- Leads a flat bunch of cables, 21 × 8 mm, under the shoulder motor of a robot arm and out through a turning hollow stub. It stands still.
- Datum: shoulder axis; y is measured along it from the turret's mid-plane.
- Motor on the axis: 60 mm square up to y = 46, then a round encoder of Ø57 mm up to y = 71. Its lead caps reach 41 mm from the axis on one side.
- Turret seat: Ø114 mm, floor at y = 37, 4 mm deep, open inside Ø92 mm, with three M3 threads evenly on Ø103 mm, one of them level with the axis on the side of the lead caps.
- Stub: bore Ø89 mm, from y = 41 to 67.5, turning at up to 250°/s.
- The cables slide a little with each move.
- 400 a year, one per arm.

The space is a ring between the motor's caps at radius 41 and the stub at 44.5 mm. A liner with an 84 mm bore and a wall of about 1.5 mm fits, with 1 mm to the caps and at least 0.7 mm to the stub. It runs on to y = 70, past the stub's end, so the cables never rub on the stub's bore.

Under the motor, a channel at least 33 mm wide, and at least 9.5 mm high in its middle, holds the bunch flat. Its roof keeps the cables off the motor and out of the narrow places at its corners.

The 3 mm flange stays 1 mm below the stub's end, so its screws are countersunk.

This thin shape would be slow to machine; a two-plate mould makes it in acetal, which lets the cables slide. It has half a degree of draft, R1 where the liner meets the channel and the flange's face, and a 1 mm flat in the rim for the gate's vestige.

The cables slide over the channel's ends at y = 24 and y = 50, and sharp edges would chafe them there. Both ends have R0.6 on the cables' side, as the liner's end has. At y = 50 the mould's halves meet 1 mm inside the channel, and the R1 in its corners stops there; a cable over 2 mm thick can't touch that step.

The corner under the flange has R1 where the channel's floor comes through, and stays 1 mm clear of the edge of the turret's Ø92 mm opening. On each of the channel's sides, about 4.5 mm of this corner stay sharp; no cable slides there.

The part in CadQuery (millimetres):

```python
"""Cable guide. Stands still inside the shoulder's turning stub. Its channel holds the cables off the motor, and out of the narrows at the motor's corners.

Here z runs along the shoulder axis from the turret's mid-plane, as y does in the brief, and y points down.
"""

import math
import cadquery as cq

DRAFT = 1
SERVO_FRAME = 60
BEARING_WIDTH = 13

HEAD_HALF = 54
GUIDE_SEAT, GUIDE_FLANGE, GUIDE_D, GUIDE_PCD = HEAD_HALF - BEARING_WIDTH - 4, 3, 114, 103
GUIDE_BORE, GUIDE_WALL, GUIDE_END = 84, 1.5, 70
GUIDE_FILLET, GUIDE_ROUND, GATE_FLAT = 1, 0.6, 1  # where liner, channel and flange meet; on the edges that the cables slide over; the flat that keeps the gate's vestige off the turret
CHANNEL_ROOF, CHANNEL_WIDTH, CHANNEL_ENDS = SERVO_FRAME / 2 + 1, 33, (24, 50)
SCREW_CLEAR, SCREW_HEAD = 3.4, 2 * 1.12 * 3  # ISO 10642


def cable_guide_forms():
    """The liner with its flange and the channel's outside; then the rooms for motor and harness. Draft is half a degree."""
    r, face, (low, high) = GUIDE_BORE / 2, GUIDE_SEAT + GUIDE_FLANGE, CHANNEL_ENDS
    outer, rim = r + GUIDE_WALL + 0.3, GUIDE_D / 2 - 0.3
    slope = math.tan(math.radians(0.5))

    def channel(wall, taper):
        half = CHANNEL_WIDTH / 2 + wall
        roof = CHANNEL_ROOF + GUIDE_WALL - wall
        return (
            cq.Workplane("YX", origin=(0, (roof + GUIDE_D) / 2, high))
            .sketch()
            .rect(GUIDE_D - roof, 2 * half)
            .vertices()
            .fillet(2 + wall)
            .finalize()
            .extrude(high - low, taper=taper)
        )

    def rounded(room):
        """With the two corners where the channel meets the liner filleted."""
        return (
            room.edges()
            .filter(lambda e: e.BoundingBox().zlen > 1 and e.Center().y > CHANNEL_ROOF + 5)
            .fillet(GUIDE_FILLET)
        )

    walls = channel(GUIDE_WALL + 0.3, 0.5)
    bore = cq.Workplane(obj=cq.Solid.makeCone(r + (high - low) * slope, r, high - low, cq.Vector(0, 0, low)))

    # The channel's last 1 has no fillets in its corners, so that the round on its end runs out at the liner
    below = cq.Workplane("XY").circle(GUIDE_D / 2).extrude(high - 1)
    tip = bore.cut(below)
    end = (
        tip.cut(channel(0, -0.5))
        .edges(cq.selectors.NearestToPointSelector((0, CHANNEL_ROOF + GUIDE_WALL, high)))
        .fillet(GUIDE_ROUND)
    )

    seat = GUIDE_SEAT + 0.01  # just inside the flange, so that the neck's fillet crosses its face
    neck = (
        cq.Workplane("XZ")
        .polyline([
            (0, low),
            (outer, low),
            (outer + (seat - low) * slope, seat),
            (outer + 2, seat),
            (outer + 2, seat + 1),
            (0, seat + 1),
        ])
        .close()
        .revolve(360, (0, 0, 0), (0, 1, 0))
        .edges(cq.selectors.RadiusNthSelector(1))
        .fillet(GUIDE_FILLET)
    )

    liner = (
        cq.Sketch()
        .polygon([
            (0, GUIDE_SEAT),
            (rim, GUIDE_SEAT),
            (rim - 0.1, face),
            (outer, face),
            (outer - 0.3, GUIDE_END),
            (r + 0.2, GUIDE_END),
            (r, high),
            (0, high),
            (0, GUIDE_SEAT),
        ])
        .vertices(">Y")
        .fillet(GUIDE_ROUND)
        .reset()
        .vertices(cq.selectors.NearestToPointSelector((outer, face, 0)))
        .fillet(GUIDE_FILLET)
        .reset()
    )
    tilt = math.radians(2 * DRAFT)
    gate = (
        cq.Workplane(cq.Plane((rim - GATE_FLAT, 0, GUIDE_SEAT), (0, 1, 0), (math.cos(tilt), 0, math.sin(tilt))))
        .rect(40, 20)
        .extrude(5)
    )
    body = (
        cq.Workplane("XZ")
        .placeSketch(liner)
        .revolve(360, (0, 0, 0), (0, 1, 0))
        .cut(gate)
        .union(walls.intersect(neck))
        .cut(tip)
        .union(end)
    )
    body = (
        body.copyWorkplane(cq.Workplane("XY", origin=(0, 0, face)))
        .polarArray(GUIDE_PCD / 2, 60, 360, 3)
        .cskHole(SCREW_CLEAR, SCREW_HEAD, 90)
    )
    motor = rounded(bore.cut(walls))
    harness = rounded(bore.intersect(below).intersect(channel(0, -0.5)))
    return body, motor, harness


body, motor, harness = cable_guide_forms()

shell = body.cut(motor).cut(harness)
entry = shell.faces("<Z").val().innerWires()[0].Edges()
result = shell.newObject(entry).fillet(GUIDE_ROUND)  # where the cables enter the channel
```
